Where the mains cord leaves the top of a handheld laboratory drive, every movement of the hand bends it. This part must spread that bend, so the cord doesn't break at the housing's edge.

- Cord: round, 5.6 mm in diameter, on the drive's axis. A separate clamp 14 mm below the housing's top face takes any pull.
- Housing: two rigid halves close from the sides round the part. Together they form an 11 mm hole through a 3.3 mm wall, flat on both faces out to 15.5 mm across.
- Below the wall, 6 mm of height is free. Above it, a hanging loop swings past, 17 mm to each side of the axis, and pushes the cord over when the drive hangs.
- The part must stay in the wall when the cord is bent any way, and must not rattle.
- Yearly need: 3,000.
- Rooms from 4 to 30 °C; wiped, never rinsed.

A cord breaks where a stiff support ends suddenly, so the guard has to soften gradually along its length. I press it in chloroprene rubber, with a pin forming the 5.8 mm bore.

It stands 33.5 mm above the housing and tapers from 13.3 to 10.2 mm. Eight slots, each 1.5 mm wide, cut into it from 9.5 mm up. The rubber left under them thins from 2.0 to 1.2 mm, so the tip bends most easily. Four spines, 2.2 mm wide, interrupt the slots. The mould parts along two of them, so no slot has to match across the parting line.

A groove holds the guard in the wall. Its neck is 11.7 mm across, so the halves squeeze it by 0.35 mm a side. That takes up the 0.1 mm round the cord and stops any rattle. The collar above the wall is 15.5 mm across and the flange below 14.5 mm. They overlap the hole by 2.25 and 1.75 mm, to keep bending from levering the guard out.

CAD program (CadQuery, mm):

```python
"""Cord guard."""

import cadquery as cq

HEAD_WALL = 3.2
CORD_D, GUARD_D, GUARD_TIP, GUARD_L, GUARD_COLLAR, GUARD_NECK = 5.6, 13.6, 10.2, 33.5, 15.5, 11
GUARD_SLOTS, GUARD_SLOT_Z, GUARD_PITCH, GUARD_SLOT_H, GUARD_SLOT_DEPTH, GUARD_SPINE = 8, 9.5, 2.8, 1.5, 1.4, 2.2


def turned(outline):
    """A solid of revolution about z from (r, z) corners."""
    return cq.Workplane("XZ").polyline(outline).close().revolve(360, (0, 0, 0), (0, 1, 0))


r = lambda z: GUARD_D / 2 - (GUARD_D - GUARD_TIP) / 2 * z / GUARD_L
bore, collar, neck = CORD_D / 2 + 0.1, GUARD_COLLAR / 2, GUARD_NECK / 2 + 0.35  # the halves squeeze the neck

spines = (
    cq.Workplane("XY")
    .box(2 * GUARD_D, GUARD_SPINE, GUARD_L, centered=(True, True, False))
    .union(cq.Workplane("XY").box(GUARD_SPINE, 2 * GUARD_D, GUARD_L, centered=(True, True, False)))
)

guard = turned([(bore, -HEAD_WALL - 2.3), (collar - 0.5, -HEAD_WALL - 2.3), (collar - 0.5, -HEAD_WALL - 0.2), (neck, -HEAD_WALL - 0.2), (neck, 0),
                (collar, 0), (collar, 2), (r(2.5), 2.5), (r(GUARD_L), GUARD_L - 0.5), (r(GUARD_L) - 0.5, GUARD_L), (bore, GUARD_L)])
for k in range(GUARD_SLOTS):
    z = GUARD_SLOT_Z + k * GUARD_PITCH
    floor = max(r(z) - GUARD_SLOT_DEPTH, bore + 1.2)
    slot = turned([(floor, z), (collar, z), (collar, z + GUARD_SLOT_H), (floor, z + GUARD_SLOT_H)])
    guard = guard.cut(slot.cut(spines))

result = guard
```
